In a toy robot one crank lifts both arms. Design the piece between the crank and the arms' pinion; it moves straight up and down. From the pinion's axis, x is sideways, y backward, z up.

- Pinion: 24 teeth, module 0.5, 20°, 5.6 mm wide about x = 0, axis along x. Mesh on its front, pitch line at y = -6.
- Crank: axis along y at x = 11.2, z = -41.5. Its 2.4 mm pin circles at 4.7 mm and spans y = -8.8 to -6.3.
- Worm: upright at x = 0, y = -12, 9.8 mm across, from z = -47.5 to -35.5. Don't touch it; a housing rib with its face at x = 4.05 guards it.
- Housing: inner side at x = 19.6. Above z = -15.5 only a channel 8.6 mm wide remains, up to z = 11.9. Walls can guide flat faces.

Worst force is 8.7 N, with both arm clutches slipping. 27 strokes a minute, greased. 100,000 a year.

Rack and crank slot can share one flat plate, so I mould the piece whole in acetal, 2 mm thick. It slides well in a plastic housing, and everything on it draws along y.

The slot is 12.1 by 2.6 mm, enough for the pin's full circle with 0.2 mm of play across it. Its inner end wall is only 0.9 mm. That puts the plate's edge at x = 4.25, about 0.5 mm from the worm and 0.2 mm from the rib that guards it.

From the slot a broad riser leads up to a bar 7 mm deep, and this to an 8 mm stem in the channel. Weakest is the strip over the slot's inner end, 1.9 mm deep. If the pin pulls down there, the load reaches it through the end wall, 4.5 mm from the riser: 8.7 N × 4.5 mm over 1.2 mm³ is about 33 MPa, which acetal bears.

The stem carries nine teeth, 5.6 mm wide like the pinion. They span 6.3 mm each way from the middle, against a travel of 4.7 mm, so the mesh never runs off the end. Corners are rounded by 1 mm.

The part in CadQuery (millimetres):

```python
"""Rack slider. Drawn at the middle of its stroke. Here z counts from the floor: the pinion's axis is at y = 0, z = 105.5."""

import math
import cadquery as cq

SHOULDER_Z = 105.5
MODULE, PRESSURE_ANGLE, BACKLASH = 0.5, 20, 0.06
SHOULDER_TEETH = 24
SHOULDER_PINION_WIDE = 5.6
WORM_MODULE = 0.7
WORM_D = 8.4
CRANK_TEETH = 20
CRANK_X = (WORM_D + WORM_MODULE * CRANK_TEETH) / 2
CRANK_Z = 64
CRANK_THROW = 4.7
CRANK_PIN_D = 2.4
RACK_Y = -MODULE * SHOULDER_TEETH / 2
SLIDER_BACK, SLIDER_T, SLIDER_HALF, SLIDER_YOKE, SLIDER_BAR = RACK_Y - 1.25 * MODULE, 2, 4, 3.2, (77.6, 84.6)
YOKE_SLOT_HALF = CRANK_THROW + CRANK_PIN_D / 2 + 0.15
YOKE_END_WALL = 0.9
YOKE_END_X = CRANK_X - YOKE_SLOT_HALF - YOKE_END_WALL
CRANK_CHAMBER_X1 = 19.6


def slope(angle):
    return math.tan(math.radians(angle))


def half(y):
    return pitch / 4 - BACKLASH + (RACK_Y - y) * slope(PRESSURE_ANGLE)


pitch = math.pi * MODULE
left, right, (low, high), top = YOKE_END_X, CRANK_CHAMBER_X1 - 0.3, SLIDER_BAR, SHOULDER_Z + 6.8
outline = [(left, CRANK_Z - SLIDER_YOKE), (right, CRANK_Z - SLIDER_YOKE), (right, high), (SLIDER_HALF, high), (SLIDER_HALF, top), (-SLIDER_HALF, top), (-SLIDER_HALF, low),
           (CRANK_X - 2, low), (CRANK_X - 2, CRANK_Z + SLIDER_YOKE), (left, CRANK_Z + SLIDER_YOKE)]
tooth = [(y, way * half(y)) for y, way in ((SLIDER_BACK, -1), (RACK_Y + MODULE, -1), (RACK_Y + MODULE, 1), (SLIDER_BACK, 1))]

slot = (
    cq.Workplane("XZ", origin=(CRANK_X, SLIDER_BACK, CRANK_Z))
    .slot2D(2 * YOKE_SLOT_HALF, CRANK_PIN_D + 0.2)
    .extrude(SLIDER_T)
)
teeth = (
    cq.Workplane("YZ", origin=(0, 0, SHOULDER_Z))
    .rarray(1, pitch, 1, 9)
    .placeSketch(cq.Sketch().polygon(tooth + tooth[:1]))
    .extrude(SHOULDER_PINION_WIDE / 2, both=True)
)
slider = (
    cq.Workplane("XZ", origin=(0, SLIDER_BACK, 0))
    .polyline(outline)
    .close()
    .extrude(SLIDER_T)
    .edges("|Y")
    .fillet(1)
    .cut(slot)
    .union(teeth)
)

result = slider
```
